The wrist of a small palletizing arm carries a micro servo that turns a suction cup, and it is kept level by a rod while the forearm swings from 20° up to 88° down. From the middle of the wrist pivot, the forearm's end is 21 mm wide and 7.5 mm in radius, on a 29 mm long axle with M4 threads in its ends; the rod's M4 pin stands 34 mm ahead and 24 mm up, outside on the right; and the servo's shaft points down 17 mm ahead, its lugs' upper faces 10 mm below the pivot, its body 22.8 x 12.2 mm with the centre 5.3 mm ahead of the shaft, and its M2 holes 27.8 mm apart. A 4 mm hose comes down close behind the pivot, a blocked arm loads the cup's lip, 59 mm below the pivot, with 27 N upward or 18 N sideways, and 2,000 are made a year.

Two walls for the axle and a floor for the servo make a folded U. It is laser-cut from 1.5 mm 5052, and the pivot holes are reamed in line after folding so that the axle sits square. The servo's front M2 hole ends only 0.7 mm from the tab's bend, and folding would pull it out of round. So the laser leaves it out, and it is drilled 2.2 mm after folding, from below, where the tab is clear of the drill. The model shows the folded part with both holes; the flat pattern has only the rear one.

The walls stand 29 mm apart inside, and M4 screws draw them against the axle's ends. The sideways load gives 18 x 59 / 29 = 37 N on each wall, which is little. The floor's upper face is 8.5 mm below the pivot and clears the forearm's end by 1 mm.

The servo goes in from below through a 12.7 x 23.2 mm window, with its lugs against the floor's underside, so an upward push goes straight into the sheet.

Only the right wall rises to an ear for the levelling pin, and it has an opening in its middle. The left wall ends 8 mm above the pivot. A notch at the rear of the floor lets the hose pass. In front there is a folded tab with four 2.5 mm holes.

The part in build123d (millimetres):

```python
"""Wrist bracket."""

from build123d import *

THIN = 1.5
M2_FREE = 2.2
PIN_HOLE = 4.1  # reamed, for an M4 pivot screw
CUP_Y = -17
EAR_Y, EAR_Z = 34, 24  # levelling pin, ahead of the wrist pivot and above it
WRIST_X = 16
WRIST_FLOOR, WRIST_Y, WRIST_WALL, TAB_W, TAB_TOP, TAB_HOLES = -10, (-41, 7), 8, 18, 13, (6, -3, 9)
MICRO_L = 22.8
MICRO_W = 12.2
MICRO_AXIS = 6.1
MICRO_PITCH = 27.8
MICRO_MID = MICRO_L / 2 - MICRO_AXIS
MICRO_HOLES = [CUP_Y - MICRO_MID + s * MICRO_PITCH / 2 for s in (-1, 1)]
CUT = Mode.SUBTRACT


def outline(*corners):
    """A polygon; a third number rounds that corner."""
    turn = sum(a[0] * b[1] - b[0] * a[1] for a, b in zip(corners, corners[1:] + corners[:1]))
    with BuildSketch() as sketch:
        Polygon(*[c[:2] for c in (corners if turn > 0 else corners[::-1])], align=None)
        for x, y, *r in corners:
            if r:
                fillet(sketch.vertices().sort_by_distance((x, y, 0))[0], r[0])
    return sketch.sketch


def mirrored(*half):
    """The corners of one half, and then their mirror images."""
    return [*half, *((-x, *rest) for x, *rest in half[::-1])]


def holes(d, places):
    with BuildSketch() as sketch:
        with Locations(*places):
            Circle(d / 2)
    return sketch.sketch


def fold(centre, one, other, t, length, radius=None):
    """A right-angle bend about centre, from the direction one to other; it runs along one x other. Its inside radius is t unless given."""
    radius = radius or t
    with BuildPart() as bend:
        with BuildSketch(Plane(centre, x_dir=one, z_dir=Vector(one).cross(Vector(other)))):
            Circle(radius + t)
            Circle(radius, mode=CUT)
            Rectangle(radius + t, radius + t, align=Align.MIN, mode=Mode.INTERSECT)
        extrude(amount=length / 2, both=True)
    return bend.part


def across(y):
    """The plane at y, seen from the front: x to the right, z up."""
    return Plane.XZ.offset(-y)


front, rear = WRIST_Y
root, flat, lip = WRIST_FLOOR + 2 * THIN, WRIST_X - 2 * THIN, front + 2 * THIN
low_wall = outline((lip, root), (rear, root), (rear, WRIST_WALL, 2), (front, WRIST_WALL, 6), (front, root + 1.5, 0.5))
with BuildSketch() as tall_wall:
    add(outline((lip, root), (rear, root), (rear, 2, 3), (-EAR_Y + 4.2, EAR_Z + 4.9), (-EAR_Y - 6.4, EAR_Z), (-EAR_Y - 6.4, root + 4), (lip, root + 2)))
    add(holes(13, [(-EAR_Y, EAR_Z)]))
    add(outline((-EAR_Y, -2, 1.5), (-4.5, -2, 1.5), (-EAR_Y + 4.5, 18.5, 1.5), (-EAR_Y, 17, 1.5)), mode=CUT)
    add(holes(PIN_HOLE, [(-EAR_Y, EAR_Z)]), mode=CUT)
with BuildPart() as bracket:
    with BuildSketch(Plane.XY.offset(WRIST_FLOOR)):
        add(outline(*mirrored((flat, lip), (flat, rear), (8, rear), (5, -2, 2))))  # the hose passes at the rear
        with Locations((0, CUP_Y - MICRO_MID)):
            Rectangle(MICRO_W + 0.5, MICRO_L + 0.4, mode=CUT)
        add(holes(M2_FREE, [(0, y) for y in MICRO_HOLES]), mode=CUT)  # the front one, beside the tab's bend, is drilled after folding
    extrude(amount=THIN)
    for s, wall in ((-1, low_wall), (1, tall_wall.sketch)):
        add(fold((s * flat, (lip + rear) / 2, root), (s, 0, 0), (0, 0, -1), THIN, rear - lip))
        with BuildSketch(Plane.YZ.offset(s * WRIST_X)):
            add(wall)
            Circle(PIN_HOLE / 2, mode=CUT)
        extrude(amount=-s * THIN)
    add(fold((0, lip, root), (0, -1, 0), (0, 0, -1), THIN, TAB_W))
    with BuildSketch(across(front)):
        add(outline(*mirrored((TAB_W / 2, root), (TAB_W / 2, TAB_TOP, 3))))
        add(holes(2.5, [(s * TAB_HOLES[0], z) for s in (-1, 1) for z in TAB_HOLES[1:]]), mode=CUT)
    extrude(amount=-THIN)

result = bracket.part
```
